- Job: keep workshop dust from creeping between a measuring instrument's screen and the bezel above it, without hiding any of the picture.
- Datum: the middle of the bezel's opening.
- Bezel: flat lower face 56 x 42.8 mm, with an opening of 49 x 36.7 mm and 0.5 mm corner radii.
- Screen: flat glass from x = -28.0 to +27.8 mm, 42.8 mm wide.
- The two faces are 0.28 mm apart once the instrument is assembled.
- The bezel is otherwise loose under the housing's deck. This part must hold it up against the deck, so that it does not rattle, and must press only gently on the glass.
- Nothing moves in use. The bezel is fitted first, upside down, and the screen is lowered onto it.
- Yearly number: 10,000.

A soft frame is needed that fills a 0.28 mm gap and keeps pushing. Foam 0.4 mm thick is squeezed by 0.12 mm, or 30%. That closes the gap all round, takes up small errors in height and presses the bezel against the deck, with little force on the glass.

The opening is 50 x 37.7 mm with 0.5 mm corners, set back 0.5 mm all round from the bezel's own. Flush with the bezel's, at 49 x 36.7 mm, it would be too tight: the 2.4 inch picture, 48.8 x 36.6 mm, all but fills that, and die-cutting and placing by hand, each good to about 0.25 mm, could leave up to 0.5 mm of foam standing into the bezel's opening, over the picture's edge. Outside, the frame is 55.4 x 42.8 mm. Its ends lie at ±27.7 mm, just inside both ends of the glass, so the whole width of the frame is squeezed. That leaves 2.7 mm of foam at the ends and 2.55 mm along the sides.

It is die-cut from self-adhesive sheet. The adhesive holds it to the bezel while the screen is fitted. A flat outline in soft sheet needs only a steel-rule die.

The model, in build123d:

```python
"""Screen foam, drawn unsqueezed. The middle of the opening is at x = 47.3, y = 0; z = 0 is the face that lies on the glass."""

from build123d import *
from build123d import draft as draft_faces

ADD = Mode.ADD
CUT = Mode.SUBTRACT
SCREEN_X, SCREEN_L, SCREEN_W = 47.3, 49, 36.7
LCD_HALF = 21.4
LCD_FOAM = 0.4
FOAM_SETBACK = 0.5  # of the foam's opening behind the bezel's, all round: errors of cutting and placing
DOWN = Rot(180, 0, 0)


def polygon(plane, points):
    """A sketch through points (u, v), or (u, v, corner radius)."""
    area = sum(a[0] * b[1] - b[0] * a[1] for a, b in zip(points, [*points[1:], points[0]]))
    with BuildSketch(plane) as sketch:
        Polygon(*[p[:2] for p in points[:: 1 if area > 0 else -1]], align=None)
        for u, v, radius in (p for p in points if len(p) > 2 and p[2]):
            fillet(sketch.vertices().sort_by_distance((u, v, 0))[0], radius)
    return sketch.sketch


def span(middle, size):
    return (middle - size / 2, middle + size / 2)


def both(half):
    return (-half, half)


def pad(points, z, draft=0, mode=ADD, edge=0, plane=Plane.XY):
    """An outline (x, y), extruded from z[0] to z[1]; it narrows by the draft on its way, and its far end has edges of radius edge."""
    way, turn = (1, Location()) if z[1] > z[0] else (-1, DOWN)
    with BuildPart() as boss:
        extrude(polygon(Plane.XY, [(x, way * y, *radius) for x, y, *radius in points]), abs(z[1] - z[0]))
        if draft:
            draft_faces(boss.faces().sort_by(Axis.Z)[1:-1], Plane.XY, draft)
        if edge:
            fillet(boss.faces().sort_by(Axis.Z)[-1].edges(), edge)
    add(plane.offset(z[0]) * (turn * boss.part), mode=mode)


def block(x, y, z, r=0, draft=0, mode=ADD, edge=0):
    pad([(x[0], y[0], r), (x[1], y[0], r), (x[1], y[1], r), (x[0], y[1], r)], z, draft, mode, edge)


with BuildPart() as foam:
    block(span(SCREEN_X, SCREEN_L + 6.4), both(LCD_HALF), (0, LCD_FOAM), r=1)
    block(span(SCREEN_X, SCREEN_L + 2 * FOAM_SETBACK), span(0, SCREEN_W + 2 * FOAM_SETBACK), (0, LCD_FOAM), r=0.5, mode=CUT)

result = foam.part
```
